Between a servo motor's hot rear shield and its encoder cover goes a piece that keeps the cover's electronics about 20 K cooler than the metal in front, which runs at 100 °C and can reach 110 °C. Taking the shield's face as zero, the shield has a pilot 75.95 mm across and 2 mm high; the cover has a bore of 76 mm, 3 mm deep, and a flange 90 mm across and 4 mm thick, with ears for the screws and an 80 x 2 mm O-ring sunk in its face; four stainless M4 screws on a 99 mm circle, at 45 degrees to the upright, clamp all three together. The encoder inside is 69 mm across its ears, the two faces may stand up to 6 mm apart, dust and splashes must stay out, and 5,000 a year are wanted.

A plastic that keeps its shape under screw load at 110 °C is the first need, so I take PPS with 40% glass. It is injection moulded to size, with nothing machined.

At 4 mm thick, the ring with its seal averages about 2,300 mm² of section. With 0.3 W/mK that passes 0.3 x 0.0023 / 0.004 = 0.17 W/K, or 3.5 W at 20 K. The four screws bridge the ring: 35 mm² of stainless steel at 15 W/mK, 8 mm long between the shield and their heads, adds 15 x 0.000035 / 0.008 = 0.07 W/K. Together that is 0.24 W/K, or 4.8 W at 20 K, which the cover has to shed to the air. Plain steel screws, at about 50 W/mK, would pass more than the ring does, so they must stay stainless.

A 76.5 mm recess drops over the shield's pilot, and a 75.5 mm spigot enters the cover. The half millimetre of play allows for moulding scatter, and nothing here needs close centring. The 72 mm bore clears the encoder's ears.

A groove 1.5 mm deep in the shield side takes an 80 x 2 mm O-ring. The other face stays flat for the cover's seal. Four ears carry the screws, so the ring itself stays narrow and passes less heat.

The model, in CadQuery:

```python
"""Thermal barrier. Keeps the cover near 80 C when the shield is at 100. It sits on the shield's pilot and carries the cover's; parted at z = 0, the shield's face."""

import math
import cadquery as cq

BARRIER_AT = 226
COVER_AT = 230
PILOT_D = 76
PILOT_H = 2
COVER_FLANGE_D = 90
COVER_CIRCLE = 99
SEAL_GROOVE = (79.8, 85.2, 1.5)  # for an O-ring 80 x 2
COVER_EAR, BARRIER_BORE, BARRIER_PLAY = 11, 72, 0.5
BARRIER_T = COVER_AT - BARRIER_AT


def cover_flange():
    """The outline of the flange and its four ears, as one closed wire."""
    rim, ear, end = COVER_FLANGE_D / 2, COVER_EAR / 2, COVER_CIRCLE / 2
    root = math.sqrt(rim**2 - ear**2)
    middle = rim * math.sqrt(0.5)
    flange = cq.Workplane("XY").transformed(rotate=(0, 0, 45)).moveTo(root, -ear)
    for ux, uy in ((1, 0), (0, 1), (-1, 0), (0, -1)):

        def turned(x, y):
            return x * ux - y * uy, x * uy + y * ux

        flange = (
            flange
            .lineTo(*turned(end, -ear))
            .threePointArc(turned(end + ear, 0), turned(end, ear))
            .lineTo(*turned(root, ear))
            .threePointArc(turned(middle, middle), turned(ear, root))
        )
    return flange.close()


spigot, seat, top, step = PILOT_D - BARRIER_PLAY, PILOT_D + BARRIER_PLAY, BARRIER_T + PILOT_H, PILOT_H + 0.2
inner, outer, depth = SEAL_GROOVE

cover_pilot = (
    cq.Workplane("XZ")
    .polyline([
        (0, BARRIER_T),
        (spigot / 2, BARRIER_T),
        (spigot / 2, top - 0.4),
        (spigot / 2 - 0.4, top),
        (0, top),
    ])
    .close()
    .revolve(360, (0, 0), (0, 1))
)

bore = (
    cq.Workplane("XZ")
    .moveTo(0, 0)
    .lineTo(seat / 2 + 0.4, 0)
    .lineTo(seat / 2, 0.4)
    .lineTo(seat / 2, step - 0.3)
    .tangentArcPoint((seat / 2 - 0.3, step), relative=False)
    .lineTo(BARRIER_BORE / 2, step)
    .lineTo(BARRIER_BORE / 2 + 0.1, top)
    .lineTo(0, top)
    .close()
    .revolve(360, (0, 0), (0, 1))
)

seal_groove = (
    cq.Workplane("XY")
    .circle(outer / 2)
    .circle(inner / 2)
    .extrude(depth)
    .faces(">Z")
    .edges()
    .fillet(0.4)
)

cover_screws = (
    cq.Workplane("XY")
    .polarArray(COVER_CIRCLE / 2, 45, 360, 4)
    .eachpoint(cq.Solid.makeCone(4.5 / 2, 4.6 / 2, BARRIER_T))
)

barrier = (
    cover_flange()
    .extrude(BARRIER_T, taper=1)
    .union(cover_pilot)
    .cut(bore)
    .cut(seal_groove)
    .cut(cover_screws)
)

result = barrier
```
